Three leads pass from a drone's tubular arm into its motor pod, and the opening round them has to be closed against dust and spray. The pod's bore is 28.45 mm, with a shoulder that leaves 21 mm open; the arm's tube, 28.4 mm outside and 26.2 mm inside, ends 2.6 mm before that shoulder. Measured from the bore's axis, two 4.2 mm power leads lie 5.6 mm to either side and 4.5 mm up, with a 2.5 mm signal lead midway between them; all three carry plugs before this part is fitted, and must slide about 30 mm through it when the pod is opened (300 pieces a year).

The tube and the shoulder can hold the seal between them, so it needs no groove or lip: a flat disc is enough. It is cut from 3 mm EPDM, and the 2.6 mm space squeezes its rim by 0.4 mm. At 28.85 mm it is also 0.4 mm larger than the bore, and stays put while the tube is pushed in.

The leads must slide, so their holes are 0.2 mm larger than the leads: 4.4 and 2.7 mm. Silicone grease fills the rest. About 2 mm of rubber remains between neighbouring holes.

Plugs cannot pass such holes. Each hole therefore has a slit to the rim, and the disc is opened and laid round the lead. The power leads' slits run down and the signal lead's runs up, so no two meet. Each slit is a single pass of the laser, about 0.15 mm wide, and closes again when the disc is pressed into its bore.

The part in CadQuery (millimetres):

```python
"""Lead grommet. Closes the pod toward the tube. Its rim is held fast; the three leads slide in their holes, with silicone grease."""

import cadquery as cq

GROMMET_SLIT = 0.15  # grommets are slit, and go round leads that have their plugs on
POD_SEAT = 28.45
SEAL_T, SEAL_GRIP, POWER_D, POWER_AT, SIGNAL_D, SIGNAL_AT = 3, 0.4, 4.2, (5.6, 4.5), 2.5, (0, 4.5)  # where the leads enter the pod
LEAD_PLAY = 0.2
SEAL_D = POD_SEAT + SEAL_GRIP
SEAL_HOLES = [*[((s * POWER_AT[0], POWER_AT[1]), POWER_D + LEAD_PLAY, -90) for s in (1, -1)], (SIGNAL_AT, SIGNAL_D + LEAD_PLAY, 90)]  # place, diameter, way of the slit

grommet = cq.Workplane("XY").circle(SEAL_D / 2).extrude(SEAL_T)
for spot, d, angle in SEAL_HOLES:
    hole = cq.Workplane("XY").circle(d / 2).extrude(SEAL_T)
    slit = (
        cq.Workplane("XY")
        .box(SEAL_D, GROMMET_SLIT, SEAL_T, centered=(False, True, False))
        .rotate((0, 0, 0), (0, 0, 1), angle)
    )
    grommet = grommet.cut(hole.union(slit).translate((*spot, 0)))

result = grommet
```
